Please design the outlet fitting through which an incubator's 161 L chamber breathes. Heating from 37 to 180 °C drives out about a third of the air, some 51 L, within an hour. The chamber may not rise more than 5 mbar above the room.

The fitting sits in the rear wall and is fitted and removed from inside the chamber. The wall is 1 mm sheet with a 10.2 mm hole and an M10x1 weld nut, 5 mm high, behind it. A silicone washer, 18 mm outside, 10 mm inside and 1 mm thick, lies on the inner face and is squeezed to 0.8 mm. Behind the wall is a 20 mm gap, closed by a jacket whose 8 mm hole passes only the vent tube. That stainless tube, 6 mm outside and 5 mm inside, will be silver brazed to the fitting and leads to a sterile filter.

It meets warm air above 85 % humidity, 70 % ethanol and 180 °C. Yearly need: 1,500.

Air must leave freely, and the joint must stay tight and serviceable from inside. I turn the fitting from 316 hexagon bar: the bar's flats serve as the spanner grip, and the steel bears humidity, ethanol and 180 °C.

A 5 mm bore runs right through and matches the tube's. At 51 L an hour the air moves at 14,200 mm³/s / 19.6 mm² = 0.7 m/s. Its dynamic pressure is under 1 Pa, against 500 Pa allowed.

The collar is 19 mm across flats, so it covers the whole 18 mm washer. At 3 mm thick it stands little into the chamber and is easily wiped round.

The M10x1 tail is 14 mm long and ends 8 mm short of the jacket. A groove 1.5 mm wide behind the collar gives the threading tool its run-out. From the rear, a 6.1 mm socket takes 8 mm of tube with 0.1 mm on diameter for the braze, and its shoulder sets the tube's depth.

The part in OpenSCAD (millimetres):

```openscad
// Breather.

$fn = 96;
eps = 0.01;

COLLAR_D = 19;  // across the flats
COLLAR_T = 3;
NOZZLE_TAIL = 14;
TAIL_D = 10;
TAIL_CHAMFER = 0.8;
TUBE_D = 6;
TUBE_BORE = 5;
TUBE_SEAT = 8;
BRAZE_GAP = 0.1;
RELIEF = 1.5;
RELIEF_D = 8.6;

seat_r = (TUBE_D + BRAZE_GAP) / 2;

profile = [
    [TUBE_BORE / 2, -COLLAR_T],
    [0.6 * COLLAR_D, -COLLAR_T],
    [0.6 * COLLAR_D, 0],
    // relief groove above the collar
    [RELIEF_D / 2, 0],
    [RELIEF_D / 2, RELIEF],
    [TAIL_D / 2, RELIEF],
    [TAIL_D / 2, NOZZLE_TAIL - TAIL_CHAMFER],
    [TAIL_D / 2 - TAIL_CHAMFER, NOZZLE_TAIL],
    // tube seat
    [seat_r, NOZZLE_TAIL],
    [seat_r, NOZZLE_TAIL - TUBE_SEAT],
    [TUBE_BORE / 2, NOZZLE_TAIL - TUBE_SEAT]
];

module hex_bar(flats, z0, z1) {
    translate([0, 0, z0])
        cylinder(r = flats / 2 / cos(30), h = z1 - z0, $fn = 6);
}

intersection() {
    rotate_extrude()
        polygon(profile);
    hex_bar(COLLAR_D, -COLLAR_T - eps, NOZZLE_TAIL + eps);
}
```
